The sloped steel control panel of a bench syringe pump needs a front skin, 800 a year, through which gloved fingers press five switches with up to 5 N while spills and 70% ethanol stay out. From the middle of the panel's lower edge (x right, y upslope), the flat area is 245 mm wide from y = 2 to 94; it has a 97 × 56 mm opening at (0, 50.5) for a touchscreen with its own seal, key slots of 36 × 12 mm at (82, 50.5) and 54 × 12 mm at (82, 27.5), and flush 4 mm light pipes at (98, 70.5), (58, 17), (78, 17) and (98, 17). Switch stems stand 0.5 mm proud at x = 72 and 92 in the upper slot and 64, 82 and 100 in the lower, and the outermost standoff ends to be hidden, 4.2 mm across, lie at (±48, 14), (±48, 87) and (106, 58).

Gloved fingers need keys they can feel, and the slots behind them need a closed cover. One 0.3 mm polyester film does both: it withstands ethanol and bends under a fingertip.

The five keys are formed 0.7 mm high and hollow, so they clear the resting stems by 0.2 mm and hold no switch down. Each row ends 1 mm inside its steel slot, which leaves a rim of flat film free to flex. The flanks lean 30° from upright and thin to about 0.15 mm; steeper ones would thin further. The two upper keys stand 5.5 mm apart, and chevron gaps divide the lower three.

The screen window is 96 × 55 mm, so the film covers the cut steel edge by 0.5 mm. The lamp holes are 3 mm, and the adhesive laps the rim of each 4 mm light pipe. At 230 × 84 mm the film hides every standoff; its upper edge passes the highest ones by 0.7 mm.

The part in build123d (millimetres):

```python
"""Overlay."""

from math import hypot
from build123d import *

DECK_Y = 70
DECK_Z = 90
NOSE_Z = 25
SLOPE_L = hypot(DECK_Y, DECK_Z - NOSE_Z)
FILM, EMBOSS = 0.3, 0.7
OVERLAY, WINDOW, SCREEN_V = (230, 84), (96, 55), 50.5
KEY_X, KEY_H, KEY_GAP = 82, 10, 1
JOG_V, JOG_W, JOG_GAP, RUN_V, RUN_W, CHEVRON_X, CHEVRON = 50.5, 34, 5.5, 27.5, 52, 7.5, 4.5
LAMPS, LAMP_D = {"power": (98, 70.5), "run": (58, 17), "pause": (78, 17), "stop": (98, 17)}, 3
SIDES = (-1, 1)


def key_pads():
    with BuildSketch() as keys:
        with Locations((KEY_X, JOG_V)):
            SlotOverall(JOG_W, KEY_H)
            Rectangle(JOG_GAP, KEY_H, mode=Mode.SUBTRACT)
        with Locations((KEY_X, RUN_V)):
            SlotOverall(RUN_W, KEY_H)
            for s in SIDES:
                chevron = [(CHEVRON_X + CHEVRON, -KEY_H / 2), (CHEVRON_X, 0), (CHEVRON_X + CHEVRON, KEY_H / 2)]
                gap = [(s * (x + KEY_GAP / 2), y) for x, y in chevron] + [(s * (x - KEY_GAP / 2), y) for x, y in chevron[::-1]]
                Polygon(*gap[::s], align=None, mode=Mode.SUBTRACT)
    return [extrude(key, EMBOSS, dir=(0, 0, 1), taper=30) for key in keys.faces()]


pads = key_pads()
with BuildPart() as overlay:
    with BuildSketch():
        with Locations((0, SLOPE_L / 2)):
            Rectangle(*OVERLAY)
        with Locations((0, SCREEN_V)):
            RectangleRounded(*WINDOW, 1.5, mode=Mode.SUBTRACT)
        with Locations(*LAMPS.values()):  # the adhesive laps the rim of each light pipe
            Circle(LAMP_D / 2, mode=Mode.SUBTRACT)
    extrude(amount=FILM)
    with Locations((0, 0, FILM)):  # five embossed keys
        add(pads)
    add(pads, mode=Mode.SUBTRACT)

result = overlay.part
```
